The right side panel of the robot's body is a thin formed plastic shell, 3 mm thick, and no screw may show on its outside. Design the part that joins it to the metal bin wall behind it.

Measure x from the robot's middle plane, y forward from its centre, z from the floor. The bin wall's outer face is at x = 170. It is 2 mm thick, with 4.5 mm holes at y = 42 and z = 560, 705 and 850. M4 x 8 screws come through from inside the bin. The panel's inner face is curved: along this line it stands about 12, 14 and 22 mm from the bin wall at the three holes. The panel's front edge is free, at y = 95. Its rear rim turns in to 0.5 mm from the bin wall, and a pin holds its foot near z = 200.

Shoppers lean on the panel and trolleys bump it; allow 50 N anywhere. The panel must come off for service many times over. 50 a year.

The panel is too thin to take threads, so the part is bonded inside it and brings the threads along. The curve and the three different distances suit laser-sintered PA12, which can copy the shell's inner face directly.

A strap 14 mm wide and about 4 mm thick follows the panel for 306 mm, with 0.1 mm left for the adhesive. Three round bosses rise from it to the bin wall. Loose bosses would each have about 113 mm² of bond; the strap has some 4,300 mm², so 50 N straight over it is only 0.01 MPa. At the panel's front edge, 53 mm ahead of the strap's middle, 50 N also pries with 2,650 N mm. Over the whole strap that is 2,650 / (306 x 14² / 6) = 0.27 MPa at the bond's edge, and about 1.1 MPa if only a quarter of its length takes it; a structural adhesive on roughened faces bears several MPa. A loose boss that took it alone would see about 16 MPa. The strap also keeps the bosses at their spacing while the adhesive sets, and stiffens the shell.

Each boss is 12 mm across and takes a heat-set M4 insert, because threads cut in nylon would wear with repeated service. The hole is 5 mm wide and 9 mm deep. Even the shortest boss, 12 mm, keeps about 3 mm behind it.

CAD program (build123d, mm):

```python
"""Right side rib."""

import math
from functools import cache
from build123d import *

HIGH = (Align.CENTER, Align.CENTER, Align.MAX)
BOND = 0.1
SKIN = [(170, 244, 244, 244, 2, 2), (200, 233, 233, 233, 2, 2), (230, 224, 224, 224, 2, 2), (270, 215, 215, 218, 2.05, 2.1),
        (320, 206, 207, 215, 2.15, 2.25), (400, 195, 200, 212, 2.35, 2.45), (480, 189, 197, 211, 2.5, 2.6), (580, 186, 196, 211, 2.6, 2.6),
        (700, 188, 199, 211, 2.7, 2.6), (800, 193, 205, 211, 2.75, 2.6), (900, 199, 213, 211, 2.8, 2.6), (960, 203, 218, 211, 2.8, 2.6)]
NOSE, NOSE_Z, NOSE_BLEND = 7, (720, 800), (38, 20)  # the head swells round the visor and the screen; its sides blend in between these angles from the front
WALL = 3
BIN_HALF = 170
SIDE_RIB_Y = 42
SIDE_RIB_Z = (560, 705, 850)


def polar(r, angle):
    return (r * math.cos(math.radians(angle)), r * math.sin(math.radians(angle)))


def block(x0, x1, y0, y1, z0, z1):
    return Solid.make_box(x1 - x0, y1 - y0, z1 - z0, Plane((x0, y0, z0)))


def skin_row(z):
    """The sizes of the skin at height z, on a smooth curve through the rows."""
    k = min(max(sum(r[0] <= z for r in SKIN) - 1, 0), len(SKIN) - 2)
    a, b, before, after = SKIN[k], SKIN[k + 1], SKIN[max(k - 1, 0)], SKIN[min(k + 2, len(SKIN) - 1)]
    h = b[0] - a[0]
    t = (z - a[0]) / h
    return [(1 + 2 * t) * (1 - t) ** 2 * a[i] + t * (1 - t) ** 2 * h * (b[i] - before[i]) / (b[0] - before[0])
            + t * t * (3 - 2 * t) * b[i] + t * t * (t - 1) * h * (after[i] - a[i]) / (after[0] - a[0]) for i in range(1, 6)]


def blend(value, start, end):
    """Rises smoothly from 0 at start to 1 at end."""
    t = min(max((value - start) / (end - start), 0), 1)
    return t * t * (3 - 2 * t)


def skin_point(z, angle, inset=0):
    """The point at height z and at an angle from +x that lies inset under the skin."""
    def radius(z, angle):
        half, front, rear, n_front, n_rear = skin_row(z)
        c, s = polar(1, angle)
        reach, n = (front, n_front) if s > 0 else (rear, n_rear)
        return (abs(c / half) ** n + abs(s / reach) ** n) ** (-1 / n) + NOSE * blend(z, *NOSE_Z) * blend(abs(angle % 360 - 90), *NOSE_BLEND)
    r = radius(z, angle)
    rise, swing = (radius(z + 1, angle) - radius(z - 1, angle)) / 2, (radius(z, angle + 0.5) - radius(z, angle - 0.5)) / math.radians(r)
    return Vector(*polar(r - inset * math.sqrt(1 + rise ** 2 + swing ** 2), angle), z)


def skin_ring(z, inset, start=-90):
    return Wire([Edge.make_spline([skin_point(z, start + 10 * k, inset) for k in range(36)], periodic=True, parameters=list(range(37)))])


@cache
def skin(inset=0, start=-90):
    """The whole body as one solid, inset under the skin; its sections start at the given angle."""
    return Solid.make_loft([skin_ring(SKIN[0][0] + k * (SKIN[-1][0] - SKIN[0][0]) / 20, inset, start) for k in range(21)])


def insert_hole(d=4):
    """The room for a heat-set insert under z = 0, and for the screw's tip beyond it."""
    return Solid.make_cylinder((d + 1) / 2, 2 * d + 1, Plane((0, 0, 0), z_dir=(0, 0, -1)))


def facing(at, way):
    return Location(Plane(at, z_dir=way))


SIDE_RIB_SEATS = [facing((s * BIN_HALF, SIDE_RIB_Y, z), (-s, 0, 0)) for s in (1, -1) for z in SIDE_RIB_Z]


@cache
def make_right_side_rib():
    with BuildPart() as rib:
        add(block(BIN_HALF, 250, SIDE_RIB_Y - 7, SIDE_RIB_Y + 7, SIDE_RIB_Z[0] - 8, SIDE_RIB_Z[-1] + 8) - skin(WALL + 4))
        with Locations(*SIDE_RIB_SEATS[:3]):
            Cylinder(6, 40, align=HIGH)
            add(insert_hole(), mode=Mode.SUBTRACT)
        add(skin(WALL + BOND), mode=Mode.INTERSECT)
    return rib.part


result = make_right_side_rib()
```
